A toy robot's arm turns on its chest through this part, by hand, in steps no coarser than 15 degrees and against 80 mN m. Measured outward from the chest plate's face, a 4.9 mm-hole friction pin stands on the axis with 8 mm of length and adds about 30 mN m of its own, and round it lies a spring 6 mm high, with a central bore of 8.3 mm and four noses at 121, 145, 301 and 325 degrees that reach a radius of 11.0 mm when free; the arm's beam, 7.8 mm thick, crosses the axis's line 18.1 mm out, and two pins stick out of its rear face, 4 mm behind the axis and 8 mm to either side of it along the arm. The rim must also mesh as a 28-tooth wheel with the toy system's module 1 gears, and 100,000 are needed a year.

Noses 24 and 156 degrees apart all drop in together if the notches are 12 degrees apart. That gives 30 notches inside the rim, between radii of 10.3 and 10.75 mm, so the noses stay pressed by 0.25 mm even at rest.

The body is a 28-tooth gear, 7.8 mm thick. A cavity 6 mm deep houses the spring and leaves a 1.8 mm floor; a 7.6 mm tube in its middle runs on the pin, inside the spring's bore. About 1.9 mm of rim remains between notches and teeth.

A lug with three pin holes stands behind the arm's beam on two legs, each 2 x 7.8 mm. The clicks' 80 N mm and the pin's 30 put 110 / 7.2 = 15 N on each leg; over 6.1 mm of height that is 4.6 MPa.

Acetal slides well under the noses. The part is injection moulded, with two slides for the lug.

The part in CadQuery (millimetres):

```python
"""Turntable. A gear of 28 teeth with a lug of three holes, which lies behind the arm's beam.

The origin is on the axis, in the middle of the gear's thickness, 4.1 mm out from the chest plate's face.
Z points away from the chest, Y to the arm's rear, and X runs along the arm.
"""

import math
import cadquery as cq

PITCH = 8
DRAFT = 0.6
BEAM_W = 7.4
BEAM_T = 7.8
HOLE_D, CBORE_D, CBORE, LEAD_IN = 4.9, 6.2, 0.8, 0.15
BACKLASH = 0.1  # off the thickness of each tooth
SIDE_X = 40
ARM_X = 62
TURNTABLE_TEETH = 28
CLICKS = 30
CLICK_CREST = 10.3
CLICK_ROOT = 10.75


def polar(radius, angle):
    return radius * math.cos(math.radians(angle)), radius * math.sin(math.radians(angle))


def pin_hole(length=BEAM_T):
    """A pin hole along Z, counterbored at both ends, with its middle at the origin."""
    r, wide, end = HOLE_D / 2, CBORE_D / 2, length / 2
    mouth = [(wide, end), (wide - 0.02, end - CBORE), (r + LEAD_IN, end - CBORE), (r, end - CBORE - LEAD_IN)]
    return turned([(0, -end), *[(x, -z) for x, z in mouth], *reversed(mouth), (0, end)])


def slab(plan, thick=BEAM_T):
    """A plan, drafted both ways from its middle."""
    return plan.extrude(thick / 2, both=True, taper=DRAFT)


def spur(module, teeth, thinned=BACKLASH):
    """The outline of an involute gear of 20 degrees, with a tooth on X."""
    pressure = math.radians(20)
    pitch = module * teeth / 2
    base, tip, root = pitch * math.cos(pressure), pitch + module, pitch - module * 1.35

    def flank(r, tooth, side):
        roll = math.acos(min(base / r, 1))
        half = (math.pi / 2 - thinned / module) / teeth + math.tan(pressure) - pressure - math.tan(roll) + roll
        return polar(r, 360 * tooth / teeth + side * math.degrees(half))

    middle = (base + tip) / 2
    outline = cq.Workplane("XY").moveTo(*flank(root, 0, -1))
    for k in range(teeth):
        if k > 0:
            outline = outline.lineTo(*flank(root, k, -1))
        outline = (
            outline.lineTo(*flank(base, k, -1))
            .threePointArc(flank(middle, k, -1), flank(tip, k, -1))
            .lineTo(*flank(tip, k, 1))
            .threePointArc(flank(middle, k, 1), flank(base, k, 1))
            .lineTo(*flank(root, k, 1))
        )
    return outline.close()


def turned(points):
    """A profile of (radius, z), revolved about Z."""
    return cq.Workplane("XZ").polyline(points).close().revolve(360, (0, 0, 0), (0, 1, 0))


LUG = ARM_X - SIDE_X - PITCH  # from the middle of the turntable to its lug's holes

side = BEAM_T / 2

# teeth bevelled on one side only
blank = turned([(0, -side), (13.8, -side), (15.2, 1.4 - side), (15.2, side), (0, side)])

# the click spring's room
notched = (
    cq.Workplane("XY", origin=(0, 0, -side))
    .polyline([polar((CLICK_ROOT, CLICK_CREST)[k % 2], 180 * k / CLICKS) for k in range(2 * CLICKS)])
    .close()
    .extrude(BEAM_T - 1.8, taper=DRAFT)
)

post = (
    cq.Workplane("XY", origin=(0, 0, side - 1.8))
    .circle((BEAM_W + 0.2) / 2)
    .extrude(-(BEAM_T - 1.8), taper=DRAFT)
)

lug = slab(cq.Workplane("XZ", origin=(0, PITCH, LUG)).slot2D(3 * PITCH, PITCH))
legs = slab(
    cq.Workplane("XZ", origin=(0, PITCH, (side + LUG - 1) / 2))
    .pushPoints([(-3.6, 0), (3.6, 0)])
    .rect(2, LUG - side + 1)
)

result = (
    spur(1, TURNTABLE_TEETH)
    .extrude(side, both=True)
    .intersect(blank)
    .cut(notched)
    .union(post)
    .union(lug.union(legs))
    .cut(pin_hole())
)
for x in (-PITCH, 0, PITCH):
    result = result.cut(pin_hole().rotate((0, 0, 0), (1, 0, 0), 90).translate((x, PITCH, LUG)))
```
